Five power devices on a supply's board need a shared heat sink. Together they lose 9 W, in air of up to 45 °C that a fan drives along y. Millimetres: x from the devices' mounting face towards the case wall, y from the sink's middle, z from the board's top.

Devices: M3 screws at z 18.6, y 26 (a bridge 22 wide), 7, −6, −19 and −32 (each 10.2 wide). Their nearest leads enter the board 2.2 in front of the face.
Board: two solder pins, knurled to 2.38, at x 6.5, y −34 and 33; their collars hold the sink 0.5 off the copper.
Case: wall at x 13.15, cover at z 31.6. The sink is live at up to 390 V and must keep 2.5 from both.
Length: a transformer limits it to 80.

20,000 a year.

Air along y suits an extrusion: the fins run the length of the bar, and each sink is sawn off, drilled and tapped. The material is 6063-T6 aluminium, which extrudes well and conducts heat well.

The section is 10 mm wide and 27.7 mm high. Standing on its collars it keeps 3.15 mm from the wall and 3.4 mm from the cover, more than the 2.5 mm that 390 V needs here. A 4.5 mm spine carries the devices on its plain face, and four 1.8 mm fins with 4 mm gaps face the wall. The length of 76 mm just covers the row of devices.

The screw holes come out in the middle of a gap, so they are drilled right through and tapped without touching a fin. The thick foot takes the pressed-in pins. The section's lowest 7 mm step back 2 mm from the mounting face, which keeps the live metal away from the devices' leads and pads.

The part in CadQuery (millimetres):

```python
"""Long sink. z = 0 is its underside, 0.5 above the board's top; x and y are as in the brief."""

import cadquery as cq

SINK_WIDTH = 10
SPINE_WIDTH = 4.5
FIN = 1.8
FIN_GAP = 4
FINS = 4
SINK_HEIGHT = SPINE_WIDTH + FINS * (FIN + FIN_GAP)
DEVICE_Z = SPINE_WIDTH + 2 * (FIN + FIN_GAP) + FIN_GAP / 2
REBATE = (2, 7)  # the foot steps back from the devices' leads and pads
FOOT_X = 6.5
SINK_PIN = 2.3
LONG_SINK = 76
LONG_SINK_FEET = (-34, 33)
LONG_SINK_DEVICES = (26, 7, -6, -19, -32)
length = LONG_SINK
feet = LONG_SINK_FEET
devices = LONG_SINK_DEVICES

profile = cq.Workplane("XZ").workplane(offset=-length / 2)
gaps = (
    profile.pushPoints([(SPINE_WIDTH, SPINE_WIDTH + i * (FIN + FIN_GAP)) for i in range(FINS)])
    .rect(SINK_WIDTH, FIN_GAP, centered=False)
    .extrude(length)
)
rebate = profile.rect(*REBATE, centered=False).extrude(length)
body = (
    profile.rect(SINK_WIDTH, SINK_HEIGHT, centered=False)
    .extrude(length)
    .cut(gaps)
    .cut(rebate)
    .edges("|Y")
    .fillet(0.5)
)

foot_holes = (
    cq.Workplane("XY")
    .pushPoints([(FOOT_X, y) for y in feet])
    .circle(SINK_PIN / 2)
    .extrude(SPINE_WIDTH + 1)
)
device_holes = (
    cq.Workplane("YZ")
    .pushPoints([(y, DEVICE_Z) for y in devices])
    .circle(1.5)
    .extrude(SPINE_WIDTH + 1)
)

result = body.cut(foot_holes).cut(device_holes)
```
